- Holds a vacuum oven's upright door square on its sliding carriage, at the door's far edge. A second gusset at the near edge shares the load.
- **Door:** its front is a 5 mm cover of 304L, starting 76 above the carriage. Behind the cover's edge stands a bar 20 wide, its outer face 275 from the door's middle. The gusset is joined permanently to the cover over this bar.
- **Carriage:** a flat plate reaching 203 in front of the cover. Two M8 screws come up through it, 55 and 155 in front of the cover and 267.5 from the door's middle. They stand 14 above its top.
- **Accuracy:** the door's seal face must meet the chamber squarely.
- **Load:** the end stop slows the 110 kg door at about 15 m/s², tipping it forward. Its centre is 341 above the carriage.
- Indoors, wiped clean. 25 a year.

The gusset must keep a heavy door upright when the end stop catches it, and set its seal face square. It is laser-cut from 15 mm 304L plate, since it is welded to a cover of the same steel.

The foot is 200 long, nearly the whole carriage, because its toe is the point the door tips about. Half the door gives 55 × 15 = 825 N. The screw 145 behind the toe then holds 825 × 341 / 145 = 1.9 kN at most, which is light for M8.

At 336 high, the plate has 260 of seam on the cover, with the bar behind it. The front edge rises 150 and then slopes back, which saves 2 kg. A thickness of 15 leaves 3.5 beside each M8 thread in the foot; these threads are 18 deep.

The foot is faced and tapped after welding, in one set-up with the seal face, so weld distortion doesn't tilt the door. Three holes of 4 and two of 8 pass through the plate.

The part in OpenSCAD (millimetres):

```openscad
// Far gusset.

$fn = 96;

eps = 0.01;
DRILL_POINT = tan(20) / 2;
GUSSET_L = 200;
GUSSET_H = 336;
GUSSET_T = 15;
GUSSET_NOSE = 150;
GUSSET_FLAT = 12;
GUSSET_SCREWS = [55, 155];
GUSSET_HOLES = [for (z = [46, 180, 314]) [10, z, 4]];  // from the door, up, diameter
FAR_GUSSET_HOLES = [[53, 127, 8], [75, 73, 8]];
GUSSET_THREAD = 18;
M8 = [8, 1.25, 6.8];  // diameter, pitch, core

// A tapped hole from its mouth upward: the thread, and the core hole that runs on for some pitches.
module tap(size, depth, beyond = 3) {
    d = size[0];
    core = size[2];
    bottom = depth + beyond * size[1];
    rotate_extrude()
        polygon([
            [0, -eps], [d / 2, -eps], [d / 2, depth], [core / 2, depth],
            [core / 2, bottom], [0, bottom + core * DRILL_POINT]
        ]);
}

module gusset_blank(foot = 0) {
    rotate([90, 0, 0])
        linear_extrude(GUSSET_T, center = true)
            polygon([
                [0, foot], [0, GUSSET_H], [-GUSSET_FLAT, GUSSET_H],
                [-GUSSET_L, GUSSET_NOSE], [-GUSSET_L, foot]
            ]);
}

holes = concat(GUSSET_HOLES, FAR_GUSSET_HOLES);

difference() {
    gusset_blank();
    for (x = GUSSET_SCREWS)
        translate([-x, 0, 0])
            tap(M8, GUSSET_THREAD);
    for (h = holes)
        translate([-h[0], 0, h[1]])
            rotate([90, 0, 0])
                cylinder(d = h[2], h = GUSSET_T + 2 * eps, center = true);
}
```
